Each pivot of a parallelogram arm has a fixed pin and two spherical roller bearings in a tubular boss. Something has to keep the two inner rings apart while the pin's end screws clamp the whole row.

- Pin: 34.96 mm.
- Bearings: 35 x 72 x 28 mm. Their outer faces are flush with the ends of the 217 mm boss.
- Inner rings: about 47 mm across at the face.
- Boss bore between the bearings: 64 mm. The boss rocks 37 degrees each way round the still pin.

Take 25 kN of clamping force from the M10 end screws. The bearings are sealed, so the space between them stays dry. With four pivots to an arm, we need 240 a year.

The part is a strut in the shape of a tube. Its length follows from the boss: 217 - 2 x 28 = 161 mm. The faces must be square, or clamping would bend the pin, so I turn it.

The outside is 42 mm. That stays inside the 47 mm inner rings, so it cannot touch a seal, and leaves 11 mm to the rocking boss. The bore is 36 mm, 1 mm over the pin, so the pin slides through 161 mm without jamming.

With 0.3 mm chamfers the end face measures 41.4 to 36.6 mm, or 294 mm2. Not all of it bears: the inner rings' bore edges are rounded by up to 2 mm, so contact may start only at 39 mm, which leaves 152 mm2. 25 kN gives 165 MPa there, less than half of what S355 yields at. Zinc plating keeps it from rusting in a closed space that nobody inspects.

The part in CadQuery (millimetres):

```python
"""Middle spacer."""

import cadquery as cq

BOSS_L = 217
LINK_BEARING = (35, 72, 28)  # BS2-2207-2RS, for up to 37 kN each
PIN_D, SPACER_D = LINK_BEARING[0], 42


def spacer(length):
    return (
        cq.Workplane("XY")
        .circle(SPACER_D / 2)
        .circle((PIN_D + 1) / 2)
        .extrude(length)
        .faces("<Z or >Z")
        .edges()
        .chamfer(0.3)
    )


result = spacer(BOSS_L - 2 * LINK_BEARING[2])
```
